The coating machine's roughing line ends outside the cabinet, where the customer clamps on a KF50 line to the pump. Design the end piece that turns our plain tube into that port.

Measure from the port's sealing face, inward along the tube's axis. Our tube is stainless, 50.8 mm outside and 47.8 mm inside, and its end lies at 15 mm. A foam jacket round the tube begins at 20 mm. The port must match KF50: 75 mm outside diameter, a 52.2 mm recess for the centering ring, and a 15 degree slope behind the rim for the clamp.

The joint to the tube must be permanent and tight under vacuum, with the atmosphere outside. Nothing may narrow the tube's 47.8 mm passage. The port stands in room air. One per machine, 12 a year.

This is a short stub with a standard KF50 face at one end and a socket for the tube at the other. It is turned from hollow bar, because every surface is round and the recess must run true to the bore. 304L matches a stainless tube and, with its low carbon, keeps its corrosion resistance beside the weld. It is passivated after welding.

The bore is 47.8 mm, the same as the tube's, so there is no step in the gas's way. From 15 to 20 mm the bore opens to 51.0 mm. The tube's end stops against that shoulder, which sets the port's position and holds the tube square for welding. The socket is 0.2 mm wider than the tube, because with the tube's own 50.8 mm it would have no play, and a tube at or over its nominal size wouldn't slide in. The tube is measured before the socket is bored: if its largest diameter is over 50.8 mm, the socket is made 0.2 mm wider than that. The neck is 57 mm across, leaving 3.0 mm of wall round the 51.0 mm socket as a seat for the weld.

Behind the rim the 15 degree slope ends 5.4 mm from the face. The plain neck behind it leaves room for the clamp, and the piece ends at 20 mm, where the jacket begins.

The part in FreeCAD (millimetres):

```python
"""Foreline flange."""

import math

import FreeCAD as App
import Part
from FreeCAD import Vector

KF = {25: (40, 26.2, 28, 24), 40: (55, 41.2, 44.5, 40), 50: (75, 52.2, 57, 47.8)}  # outside, recess, tube, bore
FORE_D = 50.8
SOCKET_PLAY = 0.2  # on the diameter, so that the tube slides in
FORE_MOUTH, FORE_YS = -95, (-80, 1700)


def boss(d, a, b):
    return Part.makeCylinder(d / 2, b - a, Vector(0, 0, a))


def kf_port(size, long):
    """A KF flange with its face on z = 0 and its tube up to long."""
    outside, recess, tube, bore = KF[size]
    back = 3 + math.tan(math.radians(15)) * (outside - tube) / 2
    rim = boss(outside, 0, 3)
    taper = Part.makeCone(outside / 2, tube / 2, back - 3, Vector(0, 0, 3))
    body = rim.multiFuse([taper, boss(tube, back, long)]).removeSplitter()
    return body.cut(boss(bore, 0, long)).cut(boss(recess, 0, 2.5))


socket = FORE_YS[0] - FORE_MOUTH
part = kf_port(50, socket + 5)
part = part.cut(boss(FORE_D + SOCKET_PLAY, socket, socket + 5))

result = part.removeSplitter()
Part.show(result)
```
